Workers perch on a small seat shell strapped behind each thigh, and this part lies between the shell and their work clothes. From a datum at the crown of the shell's upper face, the shell reaches 114 mm forward and 82 mm back and is about 133 mm wide. It arches along its length at 88 mm radius, then falls straight at 23° in front and 32° behind. Across, it is hollow at 107 mm radius, with straight flanks at 17°. Four rivet heads, 7 mm across and 2.4 mm high, stand on it 65 and 93 mm forward and 49 mm to each side. A webbing slot from 71 to 77 mm back must stay open. The seat carries 590 N, and briefly 1,180 N. We need 3,000 a year.

The pad has to spread 590 N without letting the sitter feel the shell or its rivets. It is cloth-faced foam, pressed to shape in a shut mould, so cloth and foam take the double curve together. It follows the shell at an even 12 mm. Over roughly 180 × 133 mm the mean pressure is 590 / (180 × 133) = 0.025 MPa.

Four conical pockets in the underside, 2.5 mm deep, clear the 2.4 mm rivet heads, so the pad lies flat on the shell. It ends about 66 mm behind the crown, which leaves 5 mm to the webbing slot. The upper edge is rounded at 6 mm where the thigh rolls over it. A welt 4 mm thick runs round the foot and stands 1.6 mm proud. The sides have 1° of draft so that the pad leaves the mould.

The model, in FreeCAD:

```python
"""Seat pad. Foam with a cloth face, pressed to shape together. The origin lies 15 mm below the crown of the shell's upper face; x points forward, z up."""

import math
import FreeCAD as App
import Part
from FreeCAD import Vector

DRAFT = 1
SEAT_R, SEAT_CROWN = 85, 12  # underside, along the seat
SEAT_FRONT, SEAT_REAR = 23, 32  # slopes
SEAT_ACROSS_R, SEAT_FLANK = 110, 17  # hollow across the seat, and its straight flanks
SEAT_WALL, PAD_T, PAD_EDGE_R = 3, 12, 6
SEAT_NOSE = 114
SEAT_HALF = 66
PAD_TAIL, WELT_T, WELT_W = -66, 4, 1.6  # a welt runs round the pad's foot
STRAP_ALONG = 44
RIVET_Y = 19
RIVET_PITCH = 30
sin, cos, tan = (lambda a, f=f: f(math.radians(a)) for f in (math.sin, math.cos, math.tan))
X, Y = Vector(1, 0, 0), Vector(0, 1, 0)


def line(p, q):
    return Part.LineSegment(p, q).toShape()


def outline(at, corners):
    """A closed wire at the height given. Corners are (x, y, radius)."""
    points, edges, ends = [Vector(x, y, at) for x, y, radius in corners], [], []
    for k, p in enumerate(points):
        radius = corners[k][2]
        a = (points[k - 1] - p).normalize()
        b = (points[(k + 1) % len(points)] - p).normalize()
        half = a.getAngle(b) / 2
        middle = p + (a + b).normalize() * (radius / math.sin(half) - radius)
        ends.append((p + a * (radius / math.tan(half)), middle, p + b * (radius / math.tan(half))))
    for k, (first, middle, last) in enumerate(ends):
        edges.append(Part.Arc(first, middle, last).toShape())
        edges.append(line(last, ends[(k + 1) % len(ends)][0]))
    return Part.Wire(edges)


def inset(corners, by):
    """The same corners with every side moved inward. They run counterclockwise round a convex outline."""
    points = [Vector(c[0], c[1], 0) for c in corners]
    moved = []
    for k, p in enumerate(points):
        a = (p - points[k - 1]).normalize()
        b = (points[(k + 1) % len(points)] - p).normalize()
        inward = Vector(-a.y - b.y, a.x + b.x, 0) * (by / (1 + a.dot(b)))
        moved.append((p.x + inward.x, p.y + inward.y, corners[k][2] - by))
    return moved


def across_seat(offset, reach):
    """Points (y, z) of the seat's section at its crown, so far above the underside: flank's end, start of the hollow, its middle."""
    r = SEAT_ACROSS_R - offset
    y, z = r * sin(SEAT_FLANK), SEAT_CROWN + SEAT_ACROSS_R - r * cos(SEAT_FLANK)
    return [(reach, z + (reach - y) * tan(SEAT_FLANK)), (y, z), (0, SEAT_CROWN + offset)]


SEAT_AXIS = Vector(0, 0, SEAT_CROWN - SEAT_R)  # the arch's axis runs through here, along y


def saddle(low, high, reach=SEAT_HALF + 6, front=110, rear=70):
    """A layer of the seat, untrimmed: hollow across, arched along."""
    def curve(offset):
        a, b, c = across_seat(offset, reach)
        left, right = Vector(0, -b[0], b[1]), Vector(0, *b)
        return [line(Vector(0, -a[0], a[1]), left), Part.Arc(left, Vector(0, *c), right).toShape(), line(right, Vector(0, *a))], a[1]
    top, z1 = curve(high)
    bottom, z0 = curve(low)
    sides = [line(Vector(0, y, z0), Vector(0, y, z1)) for y in (-reach, reach)]
    section = Part.Face(Part.Wire([*bottom, sides[1], *reversed(top), sides[0]]))
    front_end = section.rotated(SEAT_AXIS, Y, SEAT_FRONT)
    rear_end = section.rotated(SEAT_AXIS, Y, -SEAT_REAR)
    arch = rear_end.revolve(SEAT_AXIS, Y, SEAT_REAR + SEAT_FRONT)
    return arch.multiFuse([
        front_end.extrude(Vector(cos(SEAT_FRONT), 0, -sin(SEAT_FRONT)) * front),
        rear_end.extrude(Vector(-cos(SEAT_REAR), 0, -sin(SEAT_REAR)) * rear),
    ]).removeSplitter()


def seat_plan(tail, by=0, height=110):
    """The seat's outline as a block, drawn in toward the top by the draft."""
    corners = [(SEAT_NOSE, -SEAT_HALF + 6, 26), (SEAT_NOSE, SEAT_HALF - 6, 26), (0, SEAT_HALF + 2, 220), (tail, SEAT_HALF - 6, 40), (tail, 6 - SEAT_HALF, 40), (0, -SEAT_HALF - 2, 220)]
    foot = outline(-60, inset(corners, by))
    head = outline(-60 + height, inset(corners, by + height * tan(DRAFT)))
    return Part.makeLoft([foot, head], True, True)


STRAP_PLACE = App.Placement(SEAT_AXIS, App.Rotation(Y, SEAT_FRONT)) * App.Placement(Vector(STRAP_ALONG, 0, SEAT_R), App.Rotation())


def clamp_places():
    """On the underside of both flanks, z pointing out of the shell."""
    y, z = across_seat(0, SEAT_HALF)[1]
    return [
        STRAP_PLACE
        * App.Placement(Vector(0, s * y, z - SEAT_CROWN), App.Rotation(X, s * SEAT_FLANK))
        * App.Placement(Vector(0, s * RIVET_Y, 0), App.Rotation(X, 180))
        for s in (-1, 1)
    ]


def rivet_places():
    return [place * App.Placement(Vector(k * RIVET_PITCH / 2, 0, 0), App.Rotation()) for place in clamp_places() for k in (-1, 1)]


def faces_up(face):
    u0, u1, v0, v1 = face.ParameterRange
    return face.normalAt((u0 + u1) / 2, (v0 + v1) / 2).z > 0.5


pad = saddle(SEAT_WALL + WELT_T / 2, SEAT_WALL + PAD_T).common(seat_plan(PAD_TAIL, WELT_W - 0.6)).Solids[0]
top_edges = [edge for face in pad.Faces if faces_up(face) for edge in face.Edges]
rim = [edge for edge in pad.Edges if sum(edge.isSame(other) for other in top_edges) == 1]
pad = pad.makeFillet(PAD_EDGE_R, rim)

welt = saddle(SEAT_WALL, SEAT_WALL + WELT_T).common(seat_plan(PAD_TAIL, -0.6))
pad = pad.fuse(welt).removeSplitter()

for place in rivet_places():  # room for the rivets' heads
    head_place = place * App.Placement(Vector(0, 0, -SEAT_WALL + 1), App.Rotation(X, 180))
    pad = pad.cut(Part.makeCone(8, 4, 3.5).transformed(head_place.toMatrix()))

result = pad
Part.show(result)
```
